The pilot of a crop sprayer looks ahead through a small camera with a lamp on each side. They need a common housing on the drone's nose.

Datum: the flat nose wall, 2 mm thick, at the middle of the camera's lead hole; x across, y up, z forward.

- Camera at x = 0: 17 mm barrel, on a body 19 x 19 mm and 12 mm deep behind the front.
- Lamps at x = ±33: 22 mm fronts with 25 mm flanges, 8 mm deep.
- Held from inside the nose by two 2.9 x 9.5 mm tapping screws at (±17, 8).
- The recess in the nose is 110 mm wide at the wall and opens forward.
- The wall is flat up to y = 14. There the removable canopy begins, which leans back 2.7° from it.
- Sun, dust and pesticide spray; light load only.
- 400 a year.

It sits in the sun and carries almost nothing, so I mould it in ASA, which stands weather better than ABS, with a 2 mm wall.

The outline is a slot with round ends, 107.5 x 43.5 mm at the back, which just goes into the 110 mm recess. It is 36 mm deep, leaving room behind camera and lamps for their leads. The sides taper 1.2° toward the front so that it leaves the mould, and the front edge is rounded.

The back is moulded open, and closed with a plate. Camera and lamps go in from there, are glued in behind the front and show through one 17 mm and two 22 mm holes.

The nose wall alone would not keep spray out: the bare rim has no seal, and its upper edge stands 0.4 mm off the canopy. So once camera and lamps are in, a 2 mm ASA plate goes into the back. It is a piece of its own, cut from sheet, 105 x 41 mm with round ends, with 6.5 mm holes for the bosses and a 9 mm hole in the middle for the lead. It lies on a ledge inside the rim, 1 mm wide and 2.5 mm deep, which leaves 0.5 mm for a bed of neutral silicone. The same silicone fills the gaps round its edge, the bosses and the lead, and is wiped level with the rim. Beside the plate the rim is only 1 mm thick, which will do for so light a load. The lead's hole in the nose wall is sealed too, from inside the nose, once the housing is screwed on. A foam gasket under the rim would not last: the canopy comes down behind the upper edge, and would tear it.

Two slender bosses run from the back to the front wall at (±17, 8). Their pilot holes are 10 mm deep and taper from 2.4 to 2.2 mm. The screws reach 7.5 mm into them, and no screw shows outside. Two small ears, 2.5 mm thick, stand on the upper edge at the back.

The part in CadQuery (millimetres):

```python
"""Camera housing."""

import cadquery as cq

SHELL_WALL = 2
CAMERA_W = 106
CAMERA_H = 42
CAMERA_DEPTH = 36
BACK_LEDGE, BACK_DEPTH = 1, 2.5  # a 2 mm plate lies on this ledge in 0.5 mm of silicone, and closes the back
LAMP_X, LAMP_D, LENS_D = 33, 22, 17
CAMERA_SCREWS, CAMERA_EAR_X = ((-17, 8), (17, 8)), 12  # the screws are driven from inside the nose


def camera_body(inset=0):
    """The camera housing's outside, or with inset its room; z points forward from the open back."""
    return (
        cq.Workplane("XY")
        .slot2D(CAMERA_W + 1.5 - 2 * inset, CAMERA_H + 1.5 - 2 * inset)
        .extrude(CAMERA_DEPTH - inset, taper=1.2)
        .faces(">Z")
        .edges()
        .fillet(3.5 - inset)
    )


ears = (
    cq.Workplane("XY")
    .pushPoints([(side * CAMERA_EAR_X, CAMERA_H / 2 + 2.5) for side in (-1, 1)])
    .rect(11, 6)
    .extrude(2.5)
    .edges("|Z")
    .fillet(1.5)
)

# the back plate's seat
seat = (
    cq.Workplane("XY")
    .slot2D(CAMERA_W + 1.5 - 2 * BACK_LEDGE, CAMERA_H + 1.5 - 2 * BACK_LEDGE)
    .extrude(BACK_DEPTH, taper=1.2)
)

# bosses
screws = cq.Workplane("XY").pushPoints(CAMERA_SCREWS)
bosses = screws.eachpoint(cq.Solid.makeCone(2.8, 3.3, CAMERA_DEPTH - 1))
pilots = screws.eachpoint(cq.Solid.makeCone(1.2, 1.1, 10))

windows = (
    cq.Workplane("XY", origin=(0, 0, CAMERA_DEPTH))
    .circle(LENS_D / 2)
    .pushPoints([(-LAMP_X, 0), (LAMP_X, 0)])
    .circle(LAMP_D / 2)
    .extrude(-SHELL_WALL)
)

housing = (
    camera_body()
    .cut(camera_body(SHELL_WALL))
    .union(ears)
    .cut(seat)
    .union(bosses)
    .cut(pilots)
    .cut(windows)
)

result = housing
```
